- Closes the opening in a pool robot's stern and carries the charge socket and its rubber cap.
- Datum: x from the centre line, y aft from mid-length, z up from the ground.
- Stern shell: 2.8 mm thick, outer skin at y 212.3 at z 134 on the centre line, leaning forward 0.17 mm per mm of height and bowed across to a radius of 1700 mm, which puts it 1.5 mm further forward at x ±72. Its opening is 164 mm wide at z 102 and 104 mm at z 151.
- Chassis: two bosses at x ±58, y 197, tops at z 127, for 3.5 mm screws driven from above before the shell goes on. Below lies a round hood, radius 61 about y 174, z 67.
- Socket: M8 thread, 10 mm flange, axis along y at x 22, z 134; nut behind.
- Cap: plug 16.6 mm across and 5 mm long over the socket; face 34 mm wide, 19 mm high and 3.5 mm thick; tether button 18 mm across with a 5 mm neck, 2.5 mm long, at x −26.
- Plugged in by hand out of the water; under pool water the rest of the time. 100,000 a year.

The panel goes on before the shell, so it has to close the opening from behind without being fixed to it. A 2.5 mm trapezoidal plate overlaps the opening at its top and sides, and a rim round it comes within 0.4 mm of the shell's inside. The lower edge is cut to the round of the hood.

The cap lies in a bed about 83 × 21 mm, with its floor 7 mm below the skin, so the 3.5 mm face stays clear of knocks. Behind it a 16.1 mm pocket, 6 mm deep, takes the cap's plug. The pocket leaves a 2.5 mm floor with an 8.2 mm hole for the M8 socket to clamp. The tether's neck gets a 5 mm hole through 2.5 mm.

Two ears 2.5 mm thick rest on the bosses. Their slots are open toward the nose, so they need no side cores. Moulded in ABS and drawn along the robot, bed, pocket and holes all come out in one direction.

The part in build123d (millimetres):

```python
"""Port panel."""

import functools
import math
from build123d import *

DRAFT, LEAST_DRAFT = math.tan(math.radians(0.7)), math.tan(math.radians(0.55))
SHELL = 2.8
AXLE_Y = 174
AXLE_Z = 67
LUG_R = 67
HOOD_R = 61
PANEL_SCREWS, PANEL_FOOT_Z = [(58, 197), (-58, 197)], 127
FLANK_LEAN, TAIL_LEAN, TAIL_CREASE = 0.167, 0.17, (165, 0.025)  # above the crease the stern leans so much more
PORT_Z, PORT_X, TETHER_X = 134, 22, -26


def polar(r, degrees):
    return r * math.cos(math.radians(degrees)), r * math.sin(math.radians(degrees))


def outline(points, radii=0, z=0, plane=Plane.XY):
    """A closed polygon with rounded corners, at height z above a plane."""
    corners = [plane.from_local_coords((u, v, z)) for u, v in points]
    radii = radii if isinstance(radii, (tuple, list)) else [radii] * len(corners)
    turns = []
    for k, (p, r) in enumerate(zip(corners, radii)):
        a, b = (corners[k - 1] - p).normalized(), (corners[(k + 1) % len(corners)] - p).normalized()
        half = math.radians(a.get_angle(b)) / 2
        turns.append((p + a * (r / math.tan(half)), p + (a + b).normalized() * (r / math.sin(half) - r), p + b * (r / math.tan(half))) if r else (p,))
    edges = []
    for turn, following in zip(turns, turns[1:] + turns[:1]):
        edges += [Edge.make_three_point_arc(*turn)] if len(turn) > 1 else []
        edges.append(Edge.make_line(turn[-1], following[0]))
    return Wire(edges)


def inset(points, by):
    """The polygon with each side moved inward."""
    corners = [Vector(p) for p in points]
    sense = math.copysign(1, sum(a.cross(b).Z for a, b in zip(corners, corners[1:] + corners[:1])))
    normals = [Vector(0, 0, sense).cross((b - a).normalized()) for a, b in zip(corners, corners[1:] + corners[:1])]
    return [tuple(p + (m + n) * (by / (1 + m.dot(n))))[:2] for p, m, n in zip(corners, normals[-1:] + normals, normals)]


def rectangle(x0, x1, y0, y1):
    return [(x0, y0), (x1, y0), (x1, y1), (x0, y1)]


def stepped(points, radii, levels, plane=Plane.XY):
    """A ruled loft of one outline through levels of (height, inset)."""
    radii = radii if isinstance(radii, (tuple, list)) else [radii] * len(points)
    return Solid.make_loft([outline(inset(points, by), [r and max(r - by, 0.3) for r in radii], z, plane) for z, by in levels], ruled=True)


def drafted(points, z0, z1, radii=0, by=0, slope=DRAFT, plane=Plane.XY):
    """A prism that narrows from z0 toward z1."""
    return stepped(points, radii, [(z0, by), (z1, by + abs(z1 - z0) * slope)], plane)


def prism(points, z0, z1, radii=0, plane=Plane.XY):
    return Solid.extrude(Face(outline(points, radii, z0, plane)), plane.z_dir * (z1 - z0))


def slab(x0, x1, y0, y1, z0, z1):
    return Solid.make_box(abs(x1 - x0), abs(y1 - y0), abs(z1 - z0), Plane((min(x0, x1), min(y0, y1), min(z0, z1))))


def post(at, d, z0, z1, slope=DRAFT, plane=Plane.XY):
    """A round boss or core pin, d across at z0, that narrows toward z1."""
    start = Plane(plane.from_local_coords((*at, z0)), x_dir=plane.x_dir, z_dir=plane.z_dir * math.copysign(1, z1 - z0))
    return Solid.make_cone(d / 2, d / 2 - abs(z1 - z0) * slope, abs(z1 - z0), start) if slope else Solid.make_cylinder(d / 2, abs(z1 - z0), start)


def hole(at, d, z0, z1, plane=Plane.XY):
    return post(at, d, z0, z1, 0, plane)


def oblong(length, r, z, plane=Plane.XY):
    """An outline of two half circles whose centres lie length apart."""
    p = lambda u, v: plane.from_local_coords((u, v, z))
    h = length / 2
    return Wire([Edge.make_line(p(-h, r), p(h, r)), Edge.make_three_point_arc(p(h, r), p(h + r, 0), p(h, -r)),
                 Edge.make_line(p(h, -r), p(-h, -r)), Edge.make_three_point_arc(p(-h, -r), p(-h - r, 0), p(-h, r))])


def oblongs(length, levels, plane=Plane.XY):
    """A ruled loft of oblongs through levels of (height, radius)."""
    return Solid.make_loft([oblong(length, r, z, plane) for z, r in levels], ruled=True)


def cut(*solids):
    add(list(solids), mode=Mode.SUBTRACT)


def clip(solid):
    add(solid, mode=Mode.INTERSECT)


FRONT = Plane((0, 0, 0), x_dir=(1, 0, 0), z_dir=(0, -1, 0))  # x and z, with heights toward the nose
AXLES = Plane.YZ.shift_origin((0, 0, AXLE_Z))


def flank(z):
    return 185 - (z - 150) * FLANK_LEAN


def tail(z):
    return 216 - (z - 112) * TAIL_LEAN - max(z - TAIL_CREASE[0], 0) * TAIL_CREASE[1]


def bowed(z, half, tip, far, corner, bow, flare=0):
    """A plan with straight sides and one bowed end."""
    way = math.copysign(1, tip - far)
    swing = math.degrees(math.asin((half - corner) / (bow - corner)))
    cy = tip - way * (bow - (bow - corner) * math.cos(math.radians(swing)))
    p = lambda s, a: Vector(s * (half - corner + polar(corner, a)[1]), cy + way * polar(corner, a)[0], z)
    arc, line, mid = Edge.make_three_point_arc, Edge.make_line, (90 + swing) / 2
    return Wire([line((half + flare, far, z), p(1, 90)), arc(p(1, 90), p(1, mid), p(1, swing)), arc(p(1, swing), (0, tip, z), p(-1, swing)),
                 arc(p(-1, swing), p(-1, mid), p(-1, 90)), line(p(-1, 90), (-half - flare, far, z)), line((-half - flare, far, z), (half + flare, far, z))])


@functools.cache
def walls(off):
    """Flanks and stern, flared over the tracks."""
    levels = [(100, 191.5), (145, 190.5), (149, 186.5), *[(z, flank(z)) for z in (156, TAIL_CREASE[0], 260)]]
    return Solid.make_loft([bowed(z - 0.6 * off, half - off * (0.95 if z > 150 else 1), tail(z) - off * 0.9, -225, 44 - off, 1700) for z, half in levels], ruled=True)


def hoods(gap=0.2):
    """The room that the chassis and the tracks take from the upper shells."""
    levels = [(162, HOOD_R + gap), (170, LUG_R - 1), (175, LUG_R + 2.5), (185, LUG_R + 7), (230, LUG_R + 7)]
    return oblongs(2 * AXLE_Y, [(-x, r) for x, r in levels[::-1]] + levels, AXLES)


def forked_ear(places, half, root, tip, z):
    """An ear 2.5 thick at its screws (x, y, hole), which thins toward its tip; their slots are open that way."""
    way, xs = math.copysign(1, tip - root), [x for x, _, _ in places]
    ear = drafted(rectangle(min(xs) - half, max(xs) + half, z, z + 2.5), -root, -tip, by=(4 - abs(places[0][1] - root)) * LEAST_DRAFT, slope=LEAST_DRAFT, plane=FRONT)
    slot = lambda x, y, d: [(x + s * (d / 2 + flare), y + way * along) for s, flare, along in ((-1, 0, 0), (1, 0, 0), (1, 0.4, 18), (-1, 0.4, 18))]
    return ear.cut(*[s for x, y, d in places for s in (hole((x, y), d, z - 1, z + 4), prism(slot(x, y, d), z - 1, z + 4))])


def stern_plane(depth):
    return Plane((0, tail(PORT_Z) - depth, PORT_Z), x_dir=(-1, 0, 0), z_dir=(0, 1, TAIL_LEAN))


PORT_Y = tail(PORT_Z) - 7  # the floor of the cap's bed
PORT_PANEL = [(-84, -26), (84, -26), (54, 22), (-54, 22)]


@functools.cache
def make_port_panel():
    with BuildPart() as part:
        with BuildSketch(stern_plane(4.6)):
            Polygon(*PORT_PANEL, align=None)
        extrude(amount=-2.5)
        bed = Plane((0, 0, PORT_Z), x_dir=(1, 0, 0), z_dir=(0, -1, 0))
        add([drafted(rectangle(-44, 44, -13, 13), -PORT_Y - 6, -PORT_Y + 2.5, 11, plane=bed).intersect(stern_plane(5) * slab(-99, 99, -99, 99, -20, 0)).solid(),
             post((PORT_X, 0), 20.6, -PORT_Y, -PORT_Y + 8.5, 2 * DRAFT, bed),
             stern_plane(5) * prism(PORT_PANEL, 0, 4).cut(prism(inset(PORT_PANEL, 2.2), -1, 5)),  # a rim that closes the gap to the stern shell
             *[forked_ear([(x, y, 3.9)], 6, tail(PANEL_FOOT_Z) - 6.4, y - 6, PANEL_FOOT_Z) for x, y in PANEL_SCREWS]])
        clip(walls(SHELL + 0.4))
        cut(drafted(rectangle(-41.5, 41.5, -10.5, 10.5), -PORT_Y - 8, -PORT_Y, 8.5, plane=bed), post((PORT_X, 0), 16.1, -PORT_Y - 1, -PORT_Y + 6, 2 * DRAFT, bed),
            hole((PORT_X, 0), 8.2, -PORT_Y, -PORT_Y + 10, bed), hole((TETHER_X, 0), 5, -PORT_Y - 1, -PORT_Y + 4, bed), hoods())
    return part.part


result = make_port_panel()
```
